- Closes the rear of a linear slide's base, and holds the screw's thrust bearings and the motor. Heights are from the mounting face, depths from the base's rear face.
- Screw axis at height 43. Bearing pair 28 across, from 19 to 3 mm inside the base, clamped by an M30 × 1 ring.
- Stator 52 × 18, its front 15 behind. Bearing and stator must be in line. An M3 set screw in the barrel's side, on the right seen from behind, 30 behind and level with the axis, enters the stator's slot and keeps it from turning.
- Rear bracket: face 42 behind, four M4 on a 66 mm circle.
- Base: M5 threads at (±51.5, 40.5) and (±49.5, 10); 4 mm pins at (±21.5, 11.5).
- A driver from behind must reach screws ±16.5 across and ±14 above and below the axis.
- Screw cover rests at height 68, with M3 screws at ±10, 16 inside.
- Plastic cap: rim 24.4 behind, 118.8 wide, from height 2.6 to 82.1, with a 2.8 mm lip set 1.5 in.
- Thrust 508 N; in an overrun, 7 kN on a stop face 23.5 inside.
- 3,000 a year.

So many seats in one body, 3,000 times a year, make this an A380 die casting, machined only where something fits.

The bores step down from the rear: 52 for the stator, M30 for the ring, 28 for the bearings. One clamping cuts all three, so rotor and stator stay in line. The bearings rest on a lip 4.5 mm thick, at the end of a boss that reaches 23.5 mm into the base and is also the stop face.

The barrel is 60 mm outside at its root and, with its draft, about 3.5 mm thick round the stator. It has four lugs for the bracket. Four M5 holes pass just outside the boss for the driver. Two bars on the boss carry the screw cover.

Deep bolt bosses and a rib between the upper bolts spread the overrun; I estimate 155 MPa, to be tested. A rebate 3 mm deep takes the cap's lip. Cored holes thin the lumps at the bars and lower lugs.

The part in FreeCAD (millimetres):

```python
"""Motor housing. X is across, Y is the height from the mounting face, and Z = 0 is the face on the base, with +Z to the rear."""

import math

import FreeCAD as App
import Part
from FreeCAD import Vector

AXIS_Z = 43  # height of the screw
STOCK = 0.5  # left on castings and profiles where they are machined
TAP_DRILL = {3: 2.5, 4: 3.3, 5: 4.2, 6: 5, 8: 6.8}
POINT = 140  # drill point angle
MOUTH = 0.3  # chamfer at tapped and reamed holes
ROOT_R = 0.8  # inside corners of castings and mouldings
CAVITY_Z = 11.5
END_BOLTS = [(s * x, z) for x, z in ((51.5, 40.5), (49.5, 10)) for s in (-1, 1)]
DOWELS = [(s * 21.5, CAVITY_Z) for s in (-1, 1)]
DOWEL_D = 4
DOWEL_DEPTH = 5
DOWEL_PLAY = 0.03
COVER_SEAT = 68
COVER_SCREW_X = 10
COVER_SCREW_Y = 16
COVER_THREAD = (3, 7.5, 9.5)
NUT_SCREWS = [(sx * 16.5, sz * 14) for sx in (-1, 1) for sz in (-1, 1)]
BOSS_REACH = 23.5  # the bearing boss stands this far into the base
BAR_W, BAR_FOOT = 7, 51  # the bars that carry the screw cover
BOLT_CLEAR = 5.5
BEARING_PLAY = 0.01
HOUSING_L, HOUSING_WALL, HOUSING_FLOOR, HOUSING_EDGE, HOUSING_PARTING = 24, 2.5, 4, 2.5, 3
HOUSING_FRONT = (60, 60, 48.5, 2, 79.5, 82.7, 20)  # half width at foot, knee and top; foot, corner, crown; knee radius
HOUSING_SEAM = (59.4, 59.4, 48, 2.6, 79, 82.1, 20)
HOUSING_KNEE_Z = 42
RIM_T, REBATE = 1.2, 3  # the step that takes the cap's lip
ACCESS_D = 5  # tapped holes in line with the nut's screws, for their driver
BOLT_SEAT = 14
ISLAND_W, ISLAND_Z, ISLAND_R = 40, (23, COVER_SEAT), 3  # what the facing cutter leaves round boss and bars
THRUST_BEARING, THRUST_AT, THRUST_BOSS_D, LIP_D = (12, 28, 8), -19, 36.5, 22  # 7001
RETAINER_D = 30
RETAINER_AT = THRUST_AT + 2 * THRUST_BEARING[2]
BARREL_L, BARREL_D, BARREL_FLOOR = 42, 60, 5
LUG_R, LUG_D, LUG_THREAD = 33, 8.5, (4, 10, 12.5)
LUGS = [(sx * LUG_R / math.sqrt(2), sz * LUG_R / math.sqrt(2)) for sx in (-1, 1) for sz in (-1, 1)]
LUG_CORES, LUG_CORE_DEPTH = [(s * 23.5, 19) for s in (-1, 1)], 9  # take the lump out where the lower lugs meet the floor
BAR_CORES, BAR_CORE_TO = [(s * COVER_SCREW_X, 61) for s in (-1, 1)], -6  # likewise at the bars' roots
STATOR_D = 52
STATOR_AT = 15
STATOR_SCREW_AT = 30


def loop(outline, z, inset=0):
    """A smooth wire at z round the discs (x, y, radius) of an outline, anticlockwise. A negative radius makes a hollow corner."""
    normals = []
    for (x0, y0, r0), (x1, y1, r1) in zip(outline, outline[1:] + outline[:1]):
        ratio = (r0 - r1) / math.hypot(x1 - x0, y1 - y0)
        if abs(ratio) > 1 - 1e-9:  # the discs touch, with no line between them
            ratio = math.copysign(1, ratio)
        normals.append(math.atan2(y1 - y0, x1 - x0) - math.acos(ratio))
    arcs = []
    for i, (x, y, r) in enumerate(outline):
        start = normals[i - 1]
        sweep = (normals[i] - start) % (2 * math.pi)
        if r < 0:
            sweep -= 2 * math.pi
        r -= inset
        arcs.append([Vector(x + r * math.cos(a), y + r * math.sin(a), z) for a in (start, start + sweep / 2, start + sweep)])
    edges = []
    for arc, following in zip(arcs, arcs[1:] + arcs[:1]):
        edges.append(Part.Arc(*arc).toShape())
        if arc[2].distanceToPoint(following[0]) > 1e-6:
            edges.append(Part.LineSegment(arc[2], following[0]).toShape())
    return Part.Wire(edges)


def rounded(x, y, width, height, r):
    """The outline of a rectangle about (x, y) with round corners."""
    a, b = width / 2 - r, height / 2 - r
    return [(x + a, y - b, r), (x + a, y + b, r), (x - a, y + b, r), (x - a, y - b, r)]


def lean(length, degrees):
    """What a draft gives over a length."""
    return length * math.tan(math.radians(degrees))


def prism(outline, start, end):
    return Part.Face(loop(outline, start)).extrude(Vector(0, 0, end - start))


def drafted(outline, start, end, degrees):
    """A prism that narrows from start to end."""
    return Part.makeLoft([loop(outline, start), loop(outline, end, lean(abs(end - start), degrees))], True, True)


def edges_at(shape, z):
    return [e for e in shape.Edges if all(abs(v.Z - z) < 1e-4 for v in e.Vertexes)]


def rooted(outline, root, end, degrees):
    """A drafted boss or rib that rises from a floor at root, rounded where it meets it."""
    way = 1 if end > root else -1
    floor = Part.makeBox(200, 200, 1, Vector(-100, -100, min(root, root - way)))
    boss = drafted(outline, root, end, degrees).fuse(floor).removeSplitter()
    foot = [e for e in edges_at(boss, root) if e.Length < 199]
    return boss.makeFillet(ROOT_R, foot).cut(floor)


def tip(d):
    """The length of a drill's point."""
    return lean(d / 2, 90 - POINT / 2)


def turned(*corners):
    """A solid of revolution about Z from its corners (radius, z). A third number rounds a corner."""
    points = [Vector(c[0], 0, c[1]) for c in corners]
    stops = []
    for i, corner in enumerate(corners):
        p = points[i]
        if len(corner) == 3:
            radius = corner[2]
            a = (points[i - 1] - p).normalize()
            b = (points[(i + 1) % len(points)] - p).normalize()
            half = a.getAngle(b) / 2
            middle = (a + b).normalize()
            reach = radius / math.tan(half)
            stops.append([p + a * reach, p + middle * (radius / math.sin(half) - radius), p + b * reach])
        else:
            stops.append([p])
    edges = []
    for stop, following in zip(stops, stops[1:] + stops[:1]):
        if len(stop) == 3:
            edges.append(Part.Arc(*stop).toShape())
        edges.append(Part.LineSegment(stop[-1], following[0]).toShape())
    return Part.Face(Part.Wire(edges)).revolve(Vector(0, 0, 0), Vector(0, 0, 1), 360)


def blind(d, depth, core, drilled):
    """The room of a chamfered hole of size d that goes down -Z, with the drilled hole under it."""
    r, c = d / 2, core / 2
    return turned((0, 0), (r + MOUTH, 0), (r, -MOUTH), (r, -depth), (c, -depth), (c, tip(core) - drilled), (0, -drilled))


def tapped(size, depth, drilled):
    return blind(size, depth, TAP_DRILL[size], drilled)


def pilot(d, depth):
    """Size and depth of the drill that goes before a reamer."""
    return round(d) - 0.2, depth + 0.5 + round(d) / 4


def reamed(d, depth):
    return blind(d, depth, *pilot(d, depth))


def facing(at, way):
    """A place whose Z points the given way."""
    return App.Placement(Vector(*at), App.Rotation(Vector(0, 0, 1), Vector(*way)))


def on_axis(points):
    return [(x, AXIS_Z + y) for x, y in points]


def bearing_boss(root, d):
    """The boss, d across at its root, and the two bars on which the screw cover lies."""
    top = COVER_SEAT + STOCK + lean(root + BOSS_REACH, 1)
    outer, inner = COVER_SCREW_X + BAR_W / 2, COVER_SCREW_X - BAR_W / 2

    def hollow(x):
        return x, AXIS_Z + math.sqrt((d / 2 + 1) ** 2 - x ** 2), -1

    boss = (0, AXIS_Z, d / 2)
    right = [hollow(outer + 1), (outer - 1, top - 1, 1), (inner + 1, top - 1, 1), hollow(inner - 1)]
    left = [(-x, y, r) for x, y, r in reversed(right)]
    return rooted([boss] + right + [boss] + left, root, -BOSS_REACH, 1)


def seat_cuts():
    """What is machined on the side toward the base: the face on the base, the bars' tops with their threads, and the dowel holes."""
    depth = BOSS_REACH + 1
    island = rounded(0, sum(ISLAND_Z) / 2, ISLAND_W, ISLAND_Z[1] - ISLAND_Z[0], ISLAND_R)
    cuts = [Part.makeBox(150, 180, depth, Vector(-75, -90, -depth)).cut(prism(island, 0, -depth))]
    for s in (-1, 1):
        place = facing((s * COVER_SCREW_X, COVER_SEAT, -COVER_SCREW_Y), (0, 1, 0))
        cuts.append(tapped(*COVER_THREAD).transformed(place.toMatrix()))
    for x, y in DOWELS:
        place = facing((x, y, 0), (0, 0, -1))
        cuts.append(reamed(DOWEL_D + DOWEL_PLAY, DOWEL_DEPTH).transformed(place.toMatrix()))
    return cuts


def hood(size, inset=0):
    """The outline of the motor housing and its cap, inset all round."""
    foot, knee, top, bottom, corner, crown, knee_r = size
    foot, knee, top = foot - inset, knee - inset, top - 0.8 * inset
    bottom, corner, crown = bottom + inset, corner - inset, crown - inset
    foot_r, knee_r, corner_r = 7 - inset, knee_r - inset, 9 - inset
    rise = crown - corner
    crown_r = (top ** 2 + rise ** 2) / (2 * rise)
    centre = Vector(0, crown - crown_r, 0)
    # the side from knee to corner, and the way in from it
    start = Vector(knee, HOUSING_KNEE_Z, 0)
    along = (Vector(top, corner, 0) - start).normalize()
    inward = Vector(-along.y, along.x, 0)
    knee_at = start + inward * knee_r + along * (knee_r * (along.y - 1) / along.x)
    base = start + inward * corner_r
    offset = base - centre
    b = offset.dot(along)
    corner_at = base + along * (math.sqrt(b ** 2 - offset.dot(offset) + (crown_r - corner_r) ** 2) - b)
    right = [(foot - foot_r, bottom + foot_r, foot_r), (knee_at.x, knee_at.y, knee_r), (corner_at.x, corner_at.y, corner_r)]
    left = [(-x, y, r) for x, y, r in reversed(right)]
    return right + [(0, centre.y, crown_r)] + left


def housing_body():
    front = drafted(hood(HOUSING_FRONT), HOUSING_PARTING, -STOCK, 3)
    front = front.makeFillet(HOUSING_EDGE, edges_at(front, -STOCK))
    rear = Part.makeLoft([loop(hood(HOUSING_FRONT), HOUSING_PARTING), loop(hood(HOUSING_SEAM), HOUSING_L)], True, True)
    return front.fuse(rear).removeSplitter()


def housing_bolt_bosses():
    """They run squarely into the wall, and end within it"""
    outlines = [rounded(x + math.copysign(4, x), y, 20, 12, 4) for x, y in END_BOLTS[:2]]
    outlines += [rounded(x + math.copysign(4, x), y - 4, 20, 20, 4) for x, y in END_BOLTS[2:]]
    room = prism(hood(HOUSING_SEAM, 1), 0, HOUSING_L)
    return [rooted(outline, HOUSING_FLOOR, BOLT_SEAT, 3).common(room) for outline in outlines]


def barrel_outline():
    """The barrel with its lugs, rounded where they meet."""
    r, lug, root = BARREL_D / 2, LUG_D / 2 + 0.5, 1.5
    away = math.acos(((r + root) ** 2 + LUG_R ** 2 - (lug + root) ** 2) / (2 * (r + root) * LUG_R))
    outline = []
    for x, y in sorted(LUGS, key=lambda p: math.atan2(p[1], p[0])):
        angle = math.atan2(y, x)
        before, after = [((r + root) * math.cos(a), AXIS_Z + (r + root) * math.sin(a), -root) for a in (angle - away, angle + away)]
        outline += [(0, AXIS_Z, r), before, (x, AXIS_Z + y, lug), after]
    return outline


def housing_casting():
    casting = housing_body()
    cavity = drafted(hood(HOUSING_SEAM, HOUSING_WALL), HOUSING_L, HOUSING_FLOOR, 2.2)
    casting = casting.cut(cavity.makeFillet(ROOT_R, edges_at(cavity, HOUSING_FLOOR)))
    casting = casting.cut(drafted(hood(HOUSING_SEAM, RIM_T), HOUSING_L, HOUSING_L - REBATE, 3))
    island = rounded(0, sum(ISLAND_Z) / 2, ISLAND_W + 3, ISLAND_Z[1] - ISLAND_Z[0] + 3, ISLAND_R + 1)
    casting = casting.cut(drafted(island, -STOCK, STOCK, 20))

    bosses = [bearing_boss(STOCK, THRUST_BOSS_D)]
    bosses.append(rooted(barrel_outline(), HOUSING_FLOOR, BARREL_L + STOCK, 1.2))
    bosses += housing_bolt_bosses()
    rib = rounded(0, END_BOLTS[0][1], 2 * abs(END_BOLTS[0][0]), 3.5, 1)
    bosses.append(rooted(rib, HOUSING_FLOOR, BOLT_SEAT, 3))
    for x, y in DOWELS:
        bosses.append(rooted(rounded(x, y, 8.4, 15.5, 1), HOUSING_FLOOR, HOUSING_FLOOR + 4.5, 5))
    for boss in bosses:
        casting = casting.fuse(boss).removeSplitter()

    stator, seat, lip = STATOR_D / 2 - 0.4, THRUST_BEARING[1] / 2 - 0.4, LIP_D / 2
    top, shoulder, bottom = BARREL_L + STOCK, STATOR_AT + STOCK, THRUST_AT + STOCK
    bore = turned((0, top), (stator, top), (stator - lean(top - shoulder, 1.8), shoulder), (24.8, shoulder), (24.3, BARREL_FLOOR, ROOT_R), (seat, BARREL_FLOOR),
                  (seat - lean(BARREL_FLOOR - bottom, 2), bottom), (lip, bottom), (lip - 0.4, -BOSS_REACH), (0, -BOSS_REACH))
    casting = casting.cut(bore.translated(Vector(0, AXIS_Z, 0)))
    bolt_r, bolt_l = BOLT_CLEAR / 2 - 0.15, BOLT_SEAT + STOCK
    for x, y in END_BOLTS:
        casting = casting.cut(Part.makeCone(bolt_r - lean(bolt_l, 2.5), bolt_r, bolt_l, Vector(x, y, -STOCK)))
    for x, y in BAR_CORES:
        core = turned((0, BARREL_FLOOR), (2.2, BARREL_FLOOR), (1.6, BAR_CORE_TO, ROOT_R), (0, BAR_CORE_TO))
        casting = casting.cut(core.translated(Vector(x, y, 0)))
    for x, y in LUG_CORES:
        core = turned((0, -STOCK), (2.2, -STOCK), (1.6, LUG_CORE_DEPTH, ROOT_R), (0, LUG_CORE_DEPTH))
        casting = casting.cut(core.translated(Vector(x, y, 0)))
    return casting.removeSplitter()


RETAINER_THREAD_FROM = RETAINER_AT + 1.5

housing = housing_casting()
for cut in seat_cuts():
    housing = housing.cut(cut)
for x, y in END_BOLTS:
    housing = housing.cut(Part.makeCylinder(BOLT_CLEAR / 2, 2 * BOLT_SEAT, Vector(x, y, -BOLT_SEAT)))

# stator seat, retainer's thread and bearing seat, in line
stator, seat, thread = STATOR_D / 2, (THRUST_BEARING[1] + BEARING_PLAY) / 2, RETAINER_D / 2
bore = turned((0, BARREL_L + 1), (45, BARREL_L + 1), (45, BARREL_L), (stator + 0.5, BARREL_L), (stator, BARREL_L - 0.5), (stator, STATOR_AT), (thread, STATOR_AT),
              (thread, RETAINER_THREAD_FROM), (thread - 0.5, RETAINER_THREAD_FROM), (thread - 0.5, RETAINER_AT - 0.5), (seat, RETAINER_AT - 0.5),
              (seat, THRUST_AT), (0, THRUST_AT))
housing = housing.cut(bore.translated(Vector(0, AXIS_Z, 0)))

for x, y in on_axis(LUGS):
    housing = housing.cut(tapped(*LUG_THREAD).translated(Vector(x, y, BARREL_L)))
access = BARREL_FLOOR + ROOT_R
for x, y in on_axis(NUT_SCREWS):
    housing = housing.cut(Part.makeCylinder(ACCESS_D / 2, 2 * access, Vector(x, y, -access)))
housing = housing.cut(Part.makeCylinder(3 / 2, BARREL_D - STATOR_D, Vector(BARREL_D / 2, AXIS_Z, STATOR_SCREW_AT), Vector(-1, 0, 0)))

result = housing.removeSplitter()
Part.show(result)
```
